Cross frame in a drone's pod, at the joint between front and rear batteries. Heights are from the ground, widths from the centreline.

- Shell inside: about 277 mm wide, from 15 to 249 high, with a seam tape 20 wide and 0.4 thick on each flank, centred at 114.
- Floor: 192 wide, 3 thick, underside at 115.
- Two packs side by side, each 90 wide and 65 high, slide through on the floor. They need 3 mm a side and 5 above.
- Power leads pass both flanks out to 110, between 122 and 160 high. A 3.5 mm sensor lead passes at 88 out, 85 high.
- Two keels, 62 to 65 out, have their tops at 50.3 and bring up the landing load. The belly plate's top is at 18.15.
- Load: 1,000 N down from the packs in a 20 g landing.
- The frame is glued to shell, floor, keels and belly plate, with 0.15 mm for the glue.
- Dry interior. 150 needed a year.

This is a flat web with many openings, so I laser-cut it from 3 mm birch plywood and varnish its two faces. The cut edges take the glue, so they are sanded free of char and stay bare.

The landing load sets the beam under the floor. Each pack presses with 500 N at 45 mm from the centreline, and a keel pushes back at 63.5 mm: 500 × 18.5 = 9.3 N m. A beam 33.85 mm deep has 3 × 33.85² / 6 = 573 mm³, so it works at 16 MPa.

Below the beam the frame is open for 124 mm, and its legs stand on the keels and the belly plate. The tunnel above the floor is 186.8 mm wide and reaches 73 mm above the floor's underside, which guides the packs and leaves them room to swell. A window 224 mm wide, from 121 to 161 high, opens its sides for the power leads, and 14 mm holes in the legs pass the sensor lead. The flanks are notched for the seam tapes, so the edge can sit close to the shell.

The model, in FreeCAD:

```python
"""Hatch frame, drawn lying flat: x is the width from the centreline, y the height from the ground, z the thickness."""

import math
import FreeCAD as App
import Part
from FreeCAD import Vector

POD_WALL = 1
TAPE = (20, 0.4)  # glass tape inside the seams of pod and booms; cured on the lower half, it is the lip that locates the upper one
BOND = 0.15  # glue line between a skin and what it is bonded to
FRAME_PLY = 3
CREASE_Z = 116
CREASE_PITCH = 1.2
POD = [(-564, 44, 172, 84, 2, 2, 0, 0.03), (-500, 78, 198, 52, 2.2, 2.5, 3, 0.06), (-440, 101, 216, 31, 2.6, 3.2, 6, 0.09), (-380, 115, 233, 17, 3, 4, 7, 0.1),
       (-320, 124, 250, 9, 3.2, 4.5, 8, 0.1), (-200, 132, 262, 6, 3.2, 4.5, 8, 0.1), (0, 137, 260, 6, 3.2, 4.5, 8, 0.1), (120, 140, 259, 6, 3, 4.5, 8, 0.1),
       (250, 143, 266, 6, 2.7, 4.5, 8, 0.1), (350, 143, 265, 8, 2.5, 4.4, 8, 0.1), (450, 138, 252, 17, 2.4, 4, 8, 0.1), (550, 121, 223, 31, 2.3, 3.5, 8, 0.12),
       (620, 95, 186, 45, 2.2, 3, 6, 0.15), (675, 58, 146, 62, 2.1, 2.5, 3, 0.18), (703, 28, 120, 83, 2, 2, 1, 0.18), (714, 6, 106, 96, 2, 2, 0, 0.1)]
BELLY_Z = 14
DOME_Z = 250
FLOOR_Z = 115
FLOOR_HALF = 96
FRAME_X = (430, 108, -74, -244, -400)
FRAME_BEAM = dict(zip(FRAME_X, (24, 34, 14, 14, 14)))
KEEL = 32
FRAME_LEADS = (88, 85, 14)
BATTERY = (230, 90, 65)
PACK_TUNNEL = 186.8
PACK_HEADROOM = 5
RAIL_Y = 62
PEDESTAL = (484, 184)
PEDESTAL_DRAFT = 10
BELLY_OPENING = (438, 2 * RAIL_Y)
BELLY_COVER = (464, 176)
LEAD_Y = 107  # where the battery leads run


def sin(a):
    return math.sin(math.radians(a))


def cos(a):
    return math.cos(math.radians(a))


def tan(a):
    return math.tan(math.radians(a))


def bisect(values, value):
    """How many of the rising values lie at or below a value."""
    return sum(v <= value for v in values)


def accumulate(steps):
    """The running total of the steps, from 0."""
    run = [0]
    for step in steps:
        run.append(run[-1] + step)
    return run


def panel(size, middle=(0, 0), radius=0):
    """A cutter through the ply, with its corners rounded."""
    box = Part.makeBox(size[0], size[1], FRAME_PLY + 2, Vector(middle[0] - size[0] / 2, middle[1] - size[1] / 2, -1))
    if radius:
        upright = [e for e in box.Edges if e.BoundBox.ZLength > FRAME_PLY]
        box = box.makeFillet(radius, upright)
    return box


def hole(radius, middle):
    return Part.makeCylinder(radius, FRAME_PLY + 2, Vector(middle[0], middle[1], -1))


def crease(x):
    return CREASE_Z - x * tan(CREASE_PITCH)


def half_rows(side):
    """Rows of x, half width, height, fullness, ridge and lean, for the half above (1) or below (-1) the parting."""
    return [(x, half, abs((top if side > 0 else bottom) - crease(x)), up if side > 0 else low, ridge, lean * (1 if side > 0 else 2))
            for x, half, top, bottom, up, low, ridge, lean in POD]


def faired(side, wall=0):
    """The rows at 800 steps along curves that never overshoot them, moved in by the wall."""
    rows = half_rows(side)
    steps = [math.hypot(b[0] - a[0], 3 * max(abs(b[1] - a[1]), abs(b[2] - a[2]))) for a, b in zip(rows, rows[1:])]
    rates = [[(v - u) / h for u, v in zip(a, b)] for a, b, h in zip(rows, rows[1:], steps)]
    slopes = [rates[0], *([2 * p * q / (p + q) if p * q > 0 else 0 for p, q in zip(a, b)] for a, b in zip(rates, rates[1:])), rates[-1]]
    run, fine = accumulate(steps), []
    for i in range(801):
        k = min(bisect(run, run[-1] * i / 800), len(steps)) - 1
        t, h = (run[-1] * i / 800 - run[k]) / steps[k], steps[k]
        fine.append([(1 + 2 * t) * (1 - t) ** 2 * a + t * (1 - t) ** 2 * h * p + t * t * (3 - 2 * t) * b + t * t * (t - 1) * h * q
                     for a, b, p, q in zip(rows[k], rows[k + 1], slopes[k], slopes[k + 1])])
    moved = []
    for i, row in enumerate(fine):
        a, b = fine[max(i - 1, 0)], fine[min(i + 1, 800)]
        wide, high = ((b[j] - a[j]) / (b[0] - a[0]) for j in (1, 2))
        mean = (wide + high) / 2
        shift = wall * mean / math.hypot(1, mean)
        moved.append((row[0] + shift, row[1] + wide * shift - wall * math.hypot(1, wide), row[2] + high * shift - wall * math.hypot(1, high), *row[3:]))
    return moved


def row_at(side, x, wall=0):
    rows = faired(side, wall)
    k = min(max(bisect([r[0] for r in rows], x), 1), len(rows) - 1)
    return tuple(a + (b - a) * (x - rows[k - 1][0]) / (rows[k][0] - rows[k - 1][0]) for a, b in zip(rows[k - 1], rows[k]))


def flank(row, rise):
    """Half the width of a section, so far from its parting."""
    _, half, high, n, ridge, lean = row
    return (half - ridge - lean * rise + ridge * math.exp(-rise / 12)) * max(1 - (rise / high) ** n, 0) ** (1 / n)


def arch(row, side, mid):
    """The curve of one half of a section; the upper runs from +x over the crown to -x, the lower one back."""
    fine = [Vector(flank(row, h), h, 0) for h in (row[2] * sin(0.3 * k) ** (2 / row[3]) for k in range(301))]
    run = accumulate((b - a).Length for a, b in zip(fine, fine[1:]))
    shares, points = (0, 0.03, 0.07, 0.12, 0.19, 0.28, 0.38, 0.48, 0.58, 0.68, 0.78, 0.89), []
    for share in shares:
        k = bisect(run, share * run[-1])
        points.append(fine[k - 1] + (fine[k] - fine[k - 1]) * ((share * run[-1] - run[k - 1]) / (run[k] - run[k - 1])))
    points = [(p.x, p.y) for p in points] + [(0, row[2])] + [(-p.x, p.y) for p in points[::-1]]
    curve = Part.BSplineCurve()
    curve.interpolate(Points=[Vector(side * y, mid + side * h, 0) for y, h in points],
                      Parameters=[float(s) for s in (*shares, 1, *(2 - s for s in shares[::-1]))])
    return curve


def room_section(x, wall, ceiling, radius):
    """The section inside both half shells, less the glue line and the ridge's tip, cut off at the ceiling with rounded corners."""
    rows = [row_at(side, x, wall + BOND) for side in (1, -1)]
    half, ridge = min(r[1] - r[4] for r in rows), max(min(r[4] for r in rows) - 0.8, 0)
    upper, lower = [arch((x, half + ridge, r[2], r[3], ridge, r[5]), side, crease(x)) for r, side in zip(rows, (1, -1))]

    # the corner's arc touches the flank where its centre lies a radius below the ceiling
    edge = upper.toShape()
    low, high = 0.0, 1.0
    for _ in range(50):
        u = (low + high) / 2
        along = edge.tangentAt(u)
        centre = edge.valueAt(u) + Vector(-along.y, along.x, 0) * radius
        if centre.y < ceiling - radius:
            low = u
        else:
            high = u
    start, end = edge.valueAt(u), Vector(centre.x, ceiling, 0)
    out = (start - centre) + (end - centre)
    middle = centre + out * (radius / out.Length)
    start_2, middle_2, end_2 = [Vector(-p.x, p.y, 0) for p in (start, middle, end)]
    return Part.Face(Part.Wire([
        upper.toShape(0, u),
        Part.Arc(start, middle, end).toShape(),
        Part.LineSegment(end, end_2).toShape(),
        Part.Arc(end_2, middle_2, start_2).toShape(),
        upper.toShape(2 - u, 2),
        lower.toShape(),
    ]))


def pedestal_half(z, wall=0):
    """Half the width of the belly's pedestal, at a height."""
    return PEDESTAL[1] / 2 + (z - BELLY_Z) * tan(PEDESTAL_DRAFT) - wall / cos(PEDESTAL_DRAFT)


def tape_face(x, rise, wall):
    """How far out the inside of a shell lies, less the glue line, at a height above or below its parting."""
    row = row_at(1 if rise > 0 else -1, x, wall + BOND)
    slope = flank(row, abs(rise)) - flank(row, abs(rise) + 1)
    return flank(row, abs(rise)) - 1.5 * wall * (math.hypot(1, slope) - 1)


FLOOR_TOP = FLOOR_Z + FRAME_PLY
DOUBLER, DOUBLER_Z = (BELLY_COVER[0] + 2, BELLY_COVER[1] + 2), BELLY_Z + POD_WALL + BOND
KEEL_Z = DOUBLER_Z + FRAME_PLY + BOND
x = FRAME_X[1]

faces = (x - FRAME_PLY / 2, x + FRAME_PLY / 2)
lip = min(tape_face(face, s * TAPE[0] / 2, POD_WALL) for face in faces for s in (1, -1)) - TAPE[1] - 0.4
thickness = Vector(0, 0, FRAME_PLY)

room = room_section(faces[0], POD_WALL, DOME_Z - POD_WALL - BOND, 4).extrude(thickness)
foot = [Vector(s * pedestal_half(z, POD_WALL + 2 * BOND), z, 0) for s, z in ((1, 0), (1, 50), (-1, 50), (-1, 0))]
pedestal = Part.Face(Part.makePolygon(foot + foot[:1])).extrude(thickness)
frame = room.fuse(pedestal).removeSplitter()

high = BATTERY[2] + FRAME_PLY + PACK_HEADROOM
wide = FLOOR_HALF + 0.1
low = FLOOR_Z - FRAME_BEAM[x]
cuts = [panel((40, 50), (s * (lip + 20), crease(x) + TAPE[0] / 2 - 24.5)) for s in (1, -1)]  # the seam's tape
cuts += [
    panel((2 * wide, FRAME_PLY + 2 * BOND), (0, FLOOR_Z + FRAME_PLY / 2)),  # the floor's seat
    panel((PACK_TUNNEL, high), (0, FLOOR_Z + high / 2)),  # guides the packs
    panel((BELLY_OPENING[1], 2 * low), radius=5),
    panel((DOUBLER[1] + 30, 2 * KEEL_Z)),  # stands on the belly's doubler
    panel((BELLY_OPENING[1] + 2 * (FRAME_PLY + BOND), 2 * (KEEL_Z + KEEL + BOND))),  # and on the keels
]
cuts += [hole(FRAME_LEADS[2] / 2, (s * FRAME_LEADS[0], FRAME_LEADS[1])) for s in (1, -1)]
cuts += [hole(2.5, (s * (PEDESTAL[1] / 2 + 1), BELLY_Z + 6)) for s in (1, -1)]  # clears the brow of the pedestal
cuts += [
    panel((2 * LEAD_Y + 10, 40), (0, FLOOR_TOP + 23), 3),  # battery leads
    panel((110, 28), (0, 212), 12),
]
for cutter in cuts:
    frame = frame.cut(cutter)

result = frame.removeSplitter()
Part.show(result)
```
